At each end of its 152.4 mm stroke, the rod of this electric cylinder needs a soft cushion in case it creeps past the drive's limits, for instance during set-up. One part should serve both ends.

The rod is a 38 mm tube with a rear end widened to 43 mm, running in a fixed sleeve of 44 mm bore. In front, the cushion goes round the tube, between the step to 43 mm and a fixed face of 38 mm bore. At the rear it sits on a fixed steel ring, from whose middle a 32 mm bearing stands out by 1 mm; the rod's rear rim, 36 to 43 mm, comes against it.

Beyond the working stroke there are 6.5 mm to these fixed faces at either end. Keep at least 2 mm of that free. At 5 mm the rod's guide keys reach the ends of their slots. Stopping the rotor from full speed, an estimated 110 J, is not this part's job. It lives in grease and warmth. 1,200 a year.

A flat ring fits both places, so one steel-rule die cuts every piece from polyurethane sheet, which stands grease and knocks. The ring is glued to a flat steel face at either end and needs no lip or groove.

The 38 mm bore passes over the rod tube and leaves 3 mm all round the rear bearing. The 43 mm outside matches the rod's wide end and stays 0.5 mm off the sleeve.

At 4 mm thick it leaves 2.5 mm of free travel past the working stroke, so normal moves never touch it. It can then be squashed by another 2.5 mm before the guide keys reach their slot ends.

The ring has π/4 x (43² - 38²) = 318 mm². That suits a slow touch. The cylinder's peak thrust of 7,800 N would put 24.5 MPa on it and squash it heavily, so the limits in the drive still have to be set.

CAD program (FreeCAD, mm):

```python
"""Bumper."""

import FreeCAD as App
import Part
from FreeCAD import Vector

ROD_D = 38
BUMPER_D = 43
BUMPER_T = 4

outer = Part.makeCylinder(BUMPER_D / 2, BUMPER_T)
inner = Part.makeCylinder(ROD_D / 2, BUMPER_T)

result = outer.cut(inner)
Part.show(result)
```
